A drone's rotor hangs on this shaft, which is pushed up from below through a washer and two bushes. Heights count from the washer's lower face. The washer is 0.3 mm thick, with a 2.2 mm hole and 5 mm across. The bronze bushes have 2 mm bores and lie from 0.3 to 3.3 and from 8.3 to 11.3 mm. On top a plastic gear wheel is pressed on, with a blind bore 1.76 mm wide and 7.4 mm deep; its hub must end 0.25 mm above the upper bush, without a gauge. The rotor pulls upward with up to 0.57 N and takes 8 mN·m at 5,000 rpm. There is a space 5.6 mm wide below the washer. We need 400,000 a year.

A thin pin with a head is what a heading machine makes from wire in one quick stroke. At 400,000 a year that beats turning, which would cut most of a 3.4 mm bar into chips. I use boron steel, because it heads soft and then hardens to outlast the bronze.

The head, 3.4 mm across and 0.8 mm high, bears on the washer and takes the rotor's pull: 0.57 N on about 5 mm², or 0.1 MPa. The journal is ground to 1.96 mm, so it has 0.04 mm of play in the bushes.

Above them the shaft steps down to 1.8 mm, which passes the bores freely, and is knurled for the wheel. At that radius the torque is 8 / 0.9 = 9 N, little for 7.4 mm of grip.

The tip is ground to 18.95 mm. The wheel is pressed on until its bore's floor meets it, which leaves 18.95 - 7.4 - 11.3 = 0.25 mm of float without a gauge. Any error in the bore's depth, the washer's thickness or the upper bush's height changes the float as much as one in the shaft's length, so those need close limits too.

The part in OpenSCAD (millimetres):

```openscad
// Rotor shaft. Its thin end is knurled for the wheel, and its tip is ground to length

$fn = 96;

BUSH_LENGTH = 3;
BUSH_Z = [24.4, 32.4];
WASHER_THICK = 0.3;
END_FLOAT = 0.25;
JOURNAL = 1.96;
KNURL = 1.8;
KNURL_LENGTH = 7.4;
SHAFT_HEAD = 3.4;
SHAFT_HEAD_HEIGHT = 0.8;
SHAFT_Z = BUSH_Z[0] - WASHER_THICK;
HUB_Z = BUSH_Z[1] + BUSH_LENGTH + END_FLOAT;

// Radius and height from the head's underside to the tip; z = 0 is the face that takes the thrust.
module shaft_outline() {
    shoulder = HUB_Z - SHAFT_Z - 0.1;
    tip = HUB_Z + KNURL_LENGTH - SHAFT_Z;
    polygon([
        [0, -SHAFT_HEAD_HEIGHT],
        [SHAFT_HEAD / 2 - 0.2, -SHAFT_HEAD_HEIGHT],
        [SHAFT_HEAD / 2, 0.2 - SHAFT_HEAD_HEIGHT],
        [SHAFT_HEAD / 2, 0],
        [JOURNAL / 2, 0],
        [JOURNAL / 2, shoulder - 0.2],
        [KNURL / 2, shoulder],
        [KNURL / 2, tip - 0.4],
        [KNURL / 2 - 0.15, tip],
        [0, tip]
    ]);
}

rotate_extrude() shaft_outline();
```
